- Sits on the face of an optical sensor chip and decides which light from a turning code disc reaches it.
- Datum: the centre of the chip's face, 15.5 mm from the disc's axis. The face measures 6 mm radially and 9 mm along the track.
- The disc runs 0.7 mm from the chip and must never touch the mask.
- Line track, radius 15.5 to 17.1 mm: 128 lines a turn. Four fields side by side must see it at 0, 90, 180 and 270 degrees of a line, for sine and cosine.
- Code track, radius 13.6 to 14.8 mm: cells at the same pitch. Seven whole cells number a line, and the chip must always see at least that many.
- The light is a parallel beam.
- It is squared to the chip and glued; about 95 °C.
- Production: 20,000 a year.

A line is 2.81°, or 0.80 mm at the middle of its track. Slits half a line wide, 0.40 mm, pass full light or none as the disc turns. Each field has two slits exactly one line apart, and each field starts a further quarter line on, which gives the four phases. The eight slits span about 6.6 mm of the 9 mm available.

Over the code track a single window nine cells long is enough. Wherever the disc stops, eight cells are whole, one more than needed.

At 0.2 mm thick the mask leaves 0.5 mm to the disc. Its outline equals the chip's face, so two edges square it before gluing.

Stainless 304 foil stays flat and clean and can be stamped with slits twice as wide as the foil is thick. Only 0.4 mm of metal stands between two slits of a field, so neighbouring slits are punched at different stations.

The model, in CadQuery:

```python
"""Slit mask. It has the sensor's outline, and is squared to it by two edges."""

import math
import cadquery as cq

TRACK_R = 15.5
SENSOR = (6, 9, 2)
DISC_LINES, MASK_T = 128, 0.2  # the sensor parts each line in 1024 by its sine and cosine
MASK_FIELDS, FIELD_SLITS, FINE_TRACK = 4, 2, (15.5, 17.1)  # fields at 0, 90, 180 and 270 degrees of a line
CODE_CELLS, CODE_TRACK = 9, (13.6, 14.8)  # seven whole cells number a line, and the window always shows eight


def polar(radius, degrees):
    return radius * math.cos(math.radians(degrees)), radius * math.sin(math.radians(degrees))


LINE_ANGLE = 360 / DISC_LINES


def mask_opening(track, first, last):
    """Corners of an opening over a track, from one place to another, counted in lines from the sensor's middle."""
    steps = math.ceil(last - first)
    angles = [(first + (last - first) * k / steps) * LINE_ANGLE for k in range(steps + 1)]
    return [(x - TRACK_R, y) for r, way in ((track[1], 1), (track[0], -1)) for a in angles[::way] for x, y in [polar(r, a)]]


SLIT_LINES = [k + k // FIELD_SLITS / MASK_FIELDS for k in range(MASK_FIELDS * FIELD_SLITS)]
MASK_SLITS = [mask_opening(FINE_TRACK, at - SLIT_LINES[-1] / 2 - 0.25, at - SLIT_LINES[-1] / 2 + 0.25) for at in SLIT_LINES]
MASK_WINDOW = mask_opening(CODE_TRACK, -CODE_CELLS / 2, CODE_CELLS / 2)

mask = cq.Workplane("XY").box(SENSOR[0], SENSOR[1], MASK_T, centered=(True, True, False)).edges("|Z").fillet(0.5)

for corners in MASK_SLITS:
    mask = mask.cut(cq.Workplane("XY").polyline(corners).close().extrude(MASK_T).edges("|Z").fillet(0.1))

# only the four corners at the window's ends are rounded
window = (
    cq.Workplane("XY")
    .polyline(MASK_WINDOW)
    .close()
    .extrude(MASK_T)
    .edges("|Z")
    .filter(lambda e: abs(e.Center().y) > 2.75)
    .fillet(0.1)
)
mask = mask.cut(window)

result = mask
```
